- Lifts a quarter of a 70 g toy quadcopter; turns anticlockwise seen from above. A version of the other hand exists, and assemblers must be able to tell them apart.
- Datum: top of the gear's hub, z up, on the rotor's axis.
- Shaft: 1.0 mm across, top at z 4.9 with a 0.3 mm chamfer.
- Surroundings: a round opening of 32 mm radius; keep 3 mm off it. The drive's housing and arm reach up to z 0.6 beneath the blades.
- Lift: 17.5 g at 13,200 rpm with at most 1.45 mN m; 27 g at 16,400 rpm with 2.2 mN m.
- Fitted and replaced by hand, without glue.
- Strikes curtains, walls and fingers.
- 200,000 a year.

The opening allows a sweep of 29 mm radius, and I use 28.8, since a larger disc needs less power for the same lift. Three wide blades fill it, with a chord of 10.7 mm near the root and 8.6 mm near the tip, pitched at 24 falling to 21 degrees.

PP bends when it hits something. The blades are 0.8 mm thick in the middle and 0.6 mm at the edges, measured along the shaft, which is about 0.74 and 0.55 mm square to their faces. At full speed each pulls on its root with about 0.15 g × 16 mm × (1,717 rad/s)² = 7 N, so the root needs an overspeed test.

The hub is 7.1 mm high. Its bore grips only the top 1.5 mm of the shaft, with 0.03 mm of interference, and runs free below, so the propeller goes on and off by hand. The lowest blade edge is at z 1.1, which leaves 0.5 mm over the arm.

One raised dot under each blade marks this hand.

The part in CadQuery (millimetres):

```python
"""Propeller A. Here z = 0 is the top of its own hub; the brief's datum, the top of the gear's hub, lies at z = -7.1."""

import math
import cadquery as cq

SHAFT_END_D = 1
SHAFT_TOP = -2.2
HUB_D, HUB_H = 4.4, 7.1
BLADE = ((1.2, 1.4, -1.3, -1.2, -2.6), (9.5, 2.4, -1.3, -7.4, -5.7), (27, 2.2, -1.2, -5.8, -4.3), (28.1, 1.7, -1.4, -5.3, -4.1), (28.5, 0.6, -1.8, -4.3, -3.7))
BLADE_T, BLADE_EDGE_T, CAMBER = 0.8, 0.6, 0.04
HUB_GRIP, HUB_GRIP_L, HUB_GUIDE = 0.03, 1.5, 0.04  # interference, its length, and the play below it
DOT_D = 1.2
DOT_H = 0.3
BLADE_DOT_X = 12


def lean(height, angle):
    return height * math.tan(math.radians(angle))


def cone(z0, z1, d, widest, angle):
    """A drafted round from z0 up to z1 that is d across at its widest end, "top" or "foot"."""
    radii = (d / 2 - lean(z1 - z0, angle), d / 2)
    return cq.Workplane(obj=cq.Solid.makeCone(*(radii if widest == "top" else radii[::-1]), z1 - z0, cq.Vector(0, 0, z0)))


def dot(x, y, z):
    """A raised dot under a face at z."""
    return cq.Solid.makeCone(DOT_D / 2 + 0.1, DOT_D / 2 - 0.2, DOT_H + 0.35, cq.Vector(x, y, z + 0.35), cq.Vector(0, 0, -1))


def camber_line(row, up=0.0, bulge=0.0):
    """Leading edge, crown and trailing edge of a blade's section."""
    x, y0, z0, y1, z1 = row
    lead, trail = cq.Vector(x, y0, z0 + up), cq.Vector(x, y1, z1 + up)
    crown = (lead + trail) * 0.5 + cq.Vector(0, 0, CAMBER * (trail - lead).Length + bulge)
    return lead, crown, trail


def blade_section(row):
    back, face = (camber_line(row, side * BLADE_EDGE_T / 2, side * (BLADE_T - BLADE_EDGE_T) / 2) for side in (1, -1))
    return cq.Wire.assembleEdges([
        cq.Edge.makeThreePointArc(*back),
        cq.Edge.makeLine(back[2], face[2]),
        cq.Edge.makeThreePointArc(*face[::-1]),
        cq.Edge.makeLine(face[0], back[0]),
    ])


def make_propeller_a():
    """Three blades on a hub whose top is at z = 0; it turns anticlockwise seen from above."""
    t = (BLADE_DOT_X - BLADE[1][0]) / (BLADE[2][0] - BLADE[1][0])
    dotted = [a + t * (b - a) for a, b in zip(BLADE[1], BLADE[2])]
    crown = camber_line(dotted, -BLADE_T / 2)[1]
    blade = cq.Workplane(obj=cq.Solid.makeLoft([blade_section(row) for row in BLADE], True)).union(cq.Workplane(obj=dot(*crown.toTuple())))

    prop = cone(-HUB_H, 0, HUB_D + 0.1, "foot", 0.6).faces(">Z").edges().fillet(0.4)
    for angle in (0, 120, 240):
        prop = prop.union(blade.rotate((0, 0, 0), (0, 0, 1), angle))

    tight, guide, grip_z = (SHAFT_END_D - HUB_GRIP) / 2, (SHAFT_END_D + HUB_GUIDE) / 2, SHAFT_TOP - 0.3 - HUB_GRIP_L
    bore = (
        cq.Workplane("XZ")
        .polyline([(0, -HUB_H), (guide + 0.3, -HUB_H), (guide, 0.3 - HUB_H), (guide, grip_z - 0.2), (tight, grip_z), (tight, SHAFT_TOP + 0.4), (0, SHAFT_TOP + 0.4)])
        .close()
        .revolve(360, (0, 0, 0), (0, 1, 0))
    )
    return prop.cut(bore).cut(cone(-0.8, 0, 2.2, "top", 5))


result = make_propeller_a()
```
